A gear pin in a small servo stands in a glass-filled nylon deck, and needs a firm foot there. The pin is ground to 2.015 and must stay fixed; it is pressed in from above and sees up to about 60 N sideways at this end.

The deck offers a moulded hole, 3.96 diameter and 1.5 deep, in a 6.4 boss. A gear turns just above: its underside is 1.65 above the hole's floor, and it should run on this part's face, not on the nylon. Greased, up to 60 °C. One per servo, so 20,000 a year.

Nylon creeps under a small pin, so the bush spreads the load: over the hole's depth of 1.5, 60 N on the 2 mm pin is 20 MPa, but on the 4 mm outside only about 10 MPa.

It is turned from C360 brass rod, which cuts cleanly at this size, knurled to hold in the nylon, and reamed. The outside is 4.0, 0.04 over its hole. The bore is 2.0, 0.015 under the pin, so the pin stays put without a shoulder or glue.

At 1.6 long it stands 0.1 proud of the boss. The gear then runs on brass with 0.05 of end play. Both outer edges have 0.15 chamfers to enter the hole, and the bore has a lead-in at the top, where the pin comes in.

The model, in CadQuery:

```python
"""Deck bush. Its knurl is not drawn: the outside is the size over it."""

import cadquery as cq

EASE = 0.15  # outer chamfers and the bore's lead-in
DECK_BUSH_D, DECK_BUSH_BORE = 4, 2
BUSH_L = 1.6

outside = DECK_BUSH_D
inside = DECK_BUSH_BORE

bush = (
    cq.Workplane("XY")
    .circle(outside / 2)
    .extrude(BUSH_L)
    .edges("%CIRCLE")
    .chamfer(EASE)
    .faces(">Z")
    .workplane()
    .cskHole(inside, inside + 2 * EASE, 90)
)

result = bush
```
